The front of the rover's body has to be closed against blown sand, but a camera inside must see out through it.

The aluminium frame's front face is 496 mm wide and 136 mm high. Six M3 threads lie at x = ±238 mm and at heights of 0 and ±34 mm from the middle of that face. At each side a plastic strip, 16 mm wide and 3 mm thick, clamps the pane under three of the screws. Above the frame, the deck reaches 4 mm forward of the front face, so the pane must stay below the frame's top edge.

Expect full desert sun and a swing of 40 °C after assembly. The pane carries no load beyond wind and stray grit. One a year.

A clear, flat pane for a single machine suits laser-cut acrylic: the laser leaves a clean edge and needs no tooling. The pane is 496 × 135 mm with 2 mm corners, so it stays half a millimetre below the frame's top. At 4 mm thick it ends flush with the deck's front edge.

Heat decides the holes. Acrylic expands about 0.05 mm per metre and degree more than aluminium. Over the 476 mm between the screw rows, a 40 °C swing makes 0.95 mm, or 0.48 mm at each side. The six holes are 6 mm, which leaves 1.5 mm round each M3 screw. The pane can slide under its strips, and the 16 mm strips cover the large holes.

CAD program (CadQuery, mm):

```python
"""Window."""

import cadquery as cq

TUBE = 20
FRAME_W = 496
FRAME_LOW = 142
FRAME_TOP = 278
FRAME_H = FRAME_TOP - FRAME_LOW
RAIL_X = (FRAME_W - TUBE) / 2
WINDOW_T = 4
PANEL_H = FRAME_H - 1
END_SCREWS = (-34, 0, 34)
END_PANEL_SCREWS = [(s * RAIL_X, z) for s in (-1, 1) for z in END_SCREWS]

window = (
    cq.Workplane("XY")
    .rect(FRAME_W, PANEL_H)
    .extrude(WINDOW_T)
    .edges("|Z")
    .fillet(2)
    .workplane(origin=(0, 0, 0))
    .pushPoints(END_PANEL_SCREWS)
    .circle(3)  # room to grow in the sun
    .cutThruAll()
)

result = window
```
